A small tracked vehicle hangs its two side frames on cross strips under its backbone. This is the front one, and it also fixes where the side frames sit lengthwise. Measure from the backbone's centre line and the strip's own middle.

- Above: a 32 mm wide steel tube, welded on across the middle.
- Below: two steel saddles with roofs 23 mm long (fore and aft) and 18 mm wide, centred 69 mm to each side. Each has a captive M6 nut for a screw from above.
- Load: 77 N upward at each screw. The wheels stand further out and add a bending moment of up to 2.6 N m a side.
- Wheels turn 86.5 mm from the centre line. Another bracket begins 28 mm ahead of the strip's middle.
- Outdoors, damp. 50 a year.

Bending at the tube's edge, 53 mm inside the screw, sets the section: 77 x 53 + 2,600 = 6,680 N mm. A strip 25 x 3 mm has a modulus of 37.5 mm³, so it sees 178 MPa, about half the 355 MPa yield of S355. In 2 mm sheet the same strip would reach 400 MPa and bend.

The width of 25 mm covers the 23 mm saddle with 1 mm to spare at each edge. The length of 161 mm carries the strip 11.5 mm past each screw and stays 6 mm clear of the wheels.

It is a flat laser-cut blank with no bends. The two holes are round, 6.4 mm, because this strip locates the side frames lengthwise. At the holes, where 18.6 mm of width is left, the 2.6 N m gives 93 MPa.

The model, in CadQuery:

```python
"""Front crossmember."""

import cadquery as cq

CLEAR = {2.5: 2.7, 3: 3.2, 4: 4.5, 5: 5.5, 6: 6.4}
STRIP = 3
CROSS_SPAN = 161
FRONT_CROSS_W = 25
BEAM_Y = 69
width = FRONT_CROSS_W
thickness = STRIP
bolt_x = 0

result = (
    cq.Workplane("XY")
    .rect(width, CROSS_SPAN)
    .extrude(thickness)
    .edges("|Z")
    .fillet(1)
    .pushPoints([(bolt_x, BEAM_Y), (bolt_x, -BEAM_Y)])
    .circle(CLEAR[6] / 2)
    .cutThruAll()
)
```
